A nut on a copper stem holds an outdoor transformer bushing together. Between the nut and the porcelain cap beneath it, a part is needed to spread the force.

- Stem: M42 x 3, carrying 1443 A of alternating current.
- Nut: 54 mm across flats, brass, tinned.
- Cap: 69 mm in diameter with a 3 mm rounded top edge, so its flat seat ends at 63 mm. Its bore is 44.5 mm.
- The nut's steady pull keeps two rubber seals pressed; the porcelain must not be loaded on its rounded edge.
- Outdoors, in rain.
- Quantity: 900 a year.

Porcelain wants its load spread wide and kept off its edge. The nut alone would bear on about 700 mm² of the cap. A washer 62 mm across bears on π/4 x (62² - 44.5²) = 1460 mm², twice as much, and still ends inside the 63 mm flat.

It reaches only about 4 mm beyond the nut's bearing face, so at 4.76 mm thick it stays flat. The 43 mm bore clears the M42 thread.

A plain steel ring so close round 1443 A would heat up, because it is magnetic. Brass isn't, and it stands the weather. The ring is laser-cut from plate, tumbled to take off burrs that would press into the glaze, and tinned to match the nut.

The model, in build123d:

```python
"""LV stem washer."""

from build123d import *

LV = dict(stem=42, pitch=3, hole=70, spigot=66, foot=92, body=69, shed=106, shed_z=69, cap_z=85, cap_top=122, washer=62, af=53.975, nut=22, top=232)
LV.update(link_af=66.675, spring=(90, 46, 3.5))  # sizes of other parts of the bushing, not used here
LV.update(recess=71, key=55)  # likewise
STEM_WASHER_T = 4.76
outside = LV["washer"]
bore = LV["stem"] + 1
height = STEM_WASHER_T

with BuildPart() as piece:
    with BuildSketch():
        Circle(outside / 2)
        Circle(bore / 2, mode=Mode.SUBTRACT)
    extrude(amount=height)

result = piece.part
```
